This housing joins a frameless servo motor to a strain-wave gear in a robot joint. Distances run back from the gear's seat. The gear is 142 mm in diameter, with eight M6 screws on a 130 circle that pass through into the robot's casting, which has a 98 mm pilot; its 91 mm spigot enters 1.8 mm and squeezes a 1.5 mm O-ring. A 40 x 4 shaft seal sits at 3 to 7, a 42 x 7 bearing at 9.5 to 16.5, and 85 mm laminations at 26 to 52, with 80 mm winding heads 4 mm beyond each end. The rear cap meets the housing at 60, with four M3 screws on a 91.5 circle. The gear pushes the rotor 300 N either way, and the joint peaks at 455 N m. Yearly need: 120.

Seal, bearing, stator and both spigots must share one axis, so the can is turned from 6061 bar in two set-ups. Aluminium also leads the stator's heat into the casting.

The bearing goes in from behind against a 2.5 mm lip. A snap ring in a 43.2 mm groove holds it there, so the rotor's thrust is carried both ways. The laminations are bonded in an 85.04 mm bore and stop on a 1 mm step. In front of it the bore is 83, which keeps 1.5 mm round the winding head.

The gear's recess is 3 mm deep. With the spigot 1.8 in, the O-ring has 1.2 mm and is squeezed by a fifth.

The 8 mm flange is clamped between gear and casting. Eight M6 screws at about 15 kN hold 8 x 15,000 x 0.15 x 0.065 = 1,170 N m by friction. The wall round the stator is 6.5 mm, enough for the cap's M3 threads.

CAD program (FreeCAD, mm):

```python
"""Motor can 32. z = 0 is the gear's seat, and the can runs back from it toward -z."""

from math import cos, radians, sin
import FreeCAD as App
import Part
from FreeCAD import Vector

UP = Vector(0, 0, 1)
DOWN = Vector(0, 0, -1)
PITCH = {3: 0.5}
CLEAR = {6: 6.6}
PRESS, PLAY = 0.02, 0.04  # on the diameter: a press fit, a pilot or bonded seat


def outline(corners):
    """A polygon of (radius, height) corners. A third number, if negative, chamfers that corner."""
    points = []
    for before, corner, after in zip(corners[-1:] + corners[:-1], corners, corners[1:] + corners[:1]):
        here = Vector(corner[0], 0, corner[1])
        if len(corner) > 2:
            for other in (before, after):
                way = (Vector(other[0], 0, other[1]) - here).normalize()
                points.append(here - way * corner[2])
        else:
            points.append(here)
    return Part.Face(Part.makePolygon(points + points[:1]))


def spin(profile):
    """Revolves (radius, height) corners about the z axis."""
    return outline(profile).revolve(Vector(0, 0, 0), UP, 360)


def drill(shape, points, way, d, depth):
    return shape.cut([Part.makeCylinder(d / 2, depth, p, way) for p in points])


def tap(shape, points, way, d, depth, run_out=3):
    """Blind threads, with the core hole `run_out` pitches deeper."""
    shape = drill(shape, points, way, d, depth)
    return drill(shape, points, way, round(d - PITCH[d], 2), depth + run_out * PITCH[d])


def circle_of(pcd, count, z=0, start=0):
    angles = [radians(start + 360 * k / count) for k in range(count)]
    return [Vector(pcd / 2 * cos(a), pcd / 2 * sin(a), z) for a in angles]


RECESS = 3
CORD = 1.5
AIR, HEAD, SHOULDER = 2, 4, 1  # air before and behind the winding heads; their length; the step that the laminations stop on

# The motor
stator = 85  # outside diameter
stack = 34  # length over the windings
can_d = 98
bearing_d, width = 42, 7  # 6806
seal_d, seal_width = 40, 4
screw = 3

# The snap ring behind the front bearing
thick = 1.5
bore = 43.2  # diameter of its groove
before = 2.5  # room between seal and bearing
behind = 3.5  # the can's wall behind the bearing
GROOVE_PLAY = 0.1

# The gear
gear_d = 142
bolt_circle, bolt, bolt_count = 130, 6, 8
flange = 8  # of the motor can
o_ring = 88

seat = bearing_d - PRESS / 2  # a light fit (K7) leaves the bearing its play
front = -RECESS - seal_width - before - width  # rear face of the front bearing
wall = front - behind  # rear face of the can's front wall
windings = wall - AIR, wall - AIR - stack  # front and back of the stator's winding heads
end = windings[1] - AIR - 2  # rear face of the can
seal, lip = -RECESS - seal_width, bearing_d / 2 - 2
recess, stop = o_ring / 2 + CORD, windings[0] - HEAD

can = spin([
    (recess, 0, -0.3), (gear_d / 2, 0, -0.5), (gear_d / 2, -flange), (can_d / 2, -flange), (can_d / 2, end, -0.5),
    ((stator + PLAY) / 2, end, -0.3), ((stator + PLAY) / 2, stop), (stator / 2 - SHOULDER, stop),
    (stator / 2 - SHOULDER, wall), (seat / 2, wall, -0.3), (seat / 2, front + width),
    (lip, front + width), (lip, seal), (seal_d / 2, seal), (seal_d / 2, -RECESS, -0.3), (recess, -RECESS),
])
can = drill(can, [Vector(0, 0, front - thick)], UP, bore, thick + GROOVE_PLAY)
can = drill(can, circle_of(bolt_circle, bolt_count), DOWN, CLEAR[bolt], flange)
can = tap(can, circle_of((can_d + stator) / 2, 4, end, start=45), UP, screw, 8)

result = can
Part.show(result)
```
